A crawler's 2.50-4 air tyre, with 100 mm bead seats and an inner tube at about 1 bar, sits on a split rim, and this is the half that drives it: up to 14 N m from the axle, and 216 N if one wheel carries the whole machine. From the tyre's middle plane, all inboard, the axle's shoulder is at 21 mm and its end washer at 0, on a 17 mm seat with a 5 x 16 key; the outer half meets this one at 3 mm, with a 36 mm centring bore and four 6.6 mm holes on a 60 mm circle, the bead ends at 22 mm, and a fixed 38 mm nose with the axle's seal in it reaches out to 22 mm. Midway between two screws the tube's 6 mm valve leg runs inward from the bead to a radius of 30 mm, and its elbow, 7.6 mm across, lies up to 8 mm behind the joint; the wheel runs in sewage and grit, and 600 are needed a year.

Nearly everything here is round, so the rim is turned from a sawn 6061-T6 blank and anodised against sewage. The keyway is broached. The key's flank carries 14 / 0.0085 = 1650 N on about 2 × 11 mm, or 75 MPa, which the aluminium stands.

A 35.94 mm spigot centres the outer half, so the screws only clamp. Their M6 threads go right through 22 mm of metal. Splitting the rim lets the tyre slide on without levers.

The flange stands 4 mm above the bead seat. Behind it a 39 mm cup runs round the fixed nose with 0.5 mm of gap and overlaps it by 3 mm, which keeps stones and coarse grit off the seal; sand finer than the gap still reaches its outer lip.

A slot 9 mm wide and 9 mm deep, open at the bead seat, takes the valve's leg and elbow with 1 mm to spare in depth. The tube presses on its edges at the bead seat at 1 bar and could chafe through on sharp ones, so they are rounded by 1 mm before the rim is anodised. The corners of the slot's floor have a 1 mm radius too, so that the rounding runs on from wall to floor without a break; they clear the elbow.

The part in CadQuery (millimetres):

```python
"""Inner rim. z = 0 is the tyre's middle plane and +z points outboard, so distances inboard are negative."""

import math
import cadquery as cq

LEAD_IN = 0.5
HUB_X, HUB_L, HOUSING_NOSE_R = 96, 21, 19
TRACK = 234
BEAD_R, RIM_R, RIM_W, RIM_SPLIT = 50, 54, 50, -3  # 4 inch bead seat; the tyres carry 55 N each, and run at 1 bar
RIM_SCREW_R, VALVE_ANGLE = 30, 45


def turn(profile):
    """Revolves a profile of radius and height about z."""
    return cq.Workplane("XZ").polyline(profile).close().revolve(360, (0, 0, 0), (0, 1, 0))


def keyway_reach(bore_d, width):
    return bore_d / 2 + width / 2 - 0.2


def hub_keyway(bore_d, width):
    """DIN 6885 keyway on the +x side of a bore."""
    return cq.Workplane("XY").box(keyway_reach(bore_d, width), width, 400, centered=(False, True, True))


RIM_HUB = HUB_X - TRACK / 2
HUB_CUP_R = HOUSING_NOSE_R + 0.5
INNER_RIM = [
    (8.5, RIM_HUB + 0.3), (8.5 + 0.3, RIM_HUB),
    (HUB_CUP_R, RIM_HUB),
    (HUB_CUP_R, -RIM_W / 2 + LEAD_IN), (HUB_CUP_R + LEAD_IN, -RIM_W / 2),
    (RIM_R - 1, -RIM_W / 2), (RIM_R, 1 - RIM_W / 2),
    (RIM_R, 3 - RIM_W / 2 - LEAD_IN), (RIM_R - LEAD_IN, 3 - RIM_W / 2),
    (BEAD_R, 3 - RIM_W / 2),
    (BEAD_R, RIM_SPLIT),
    (17.97, RIM_SPLIT),
    (17.97, RIM_HUB + HUB_L - LEAD_IN), (17.97 - LEAD_IN, RIM_HUB + HUB_L),
    (8.5 + LEAD_IN, RIM_HUB + HUB_L), (8.5, RIM_HUB + HUB_L - LEAD_IN),
]

joint = cq.Workplane("XY", origin=(0, 0, RIM_SPLIT))
screw_holes = joint.polarArray(RIM_SCREW_R, 0, 360, 4).circle(6 / 2).extrude(-RIM_W)
# way for the valve
valve_slot = (
    joint.transformed(rotate=(0, 0, VALVE_ANGLE))
    .center(RIM_SCREW_R + 15, 0)
    .slot2D(30 + 9, 9)
    .extrude(-9)
)

rim = turn(INNER_RIM).cut(hub_keyway(17, 5)).cut(screw_holes).cut(valve_slot)


def radius(e):
    return math.hypot(e.Center().x, e.Center().y)


# corners of the slot's floor
rim = rim.edges().filter(
    lambda e: abs(e.Center().z - (RIM_SPLIT - 9)) < 0.01 and radius(e) < BEAD_R - 1
).fillet(1)
# the tube presses on the slot's mouth
rim = rim.edges().filter(
    lambda e: RIM_SPLIT - 9.01 < e.Center().z < RIM_SPLIT - 0.01 and radius(e) > BEAD_R - 1
).fillet(1)
# the bead seat's 1 mm chamfer at the joint comes last, so that the rounding runs out on a flat face
rim = rim.cut(turn([(BEAD_R - 2, RIM_SPLIT + 1), (BEAD_R + 1, RIM_SPLIT + 1), (BEAD_R + 1, RIM_SPLIT - 2)]))

result = rim
```
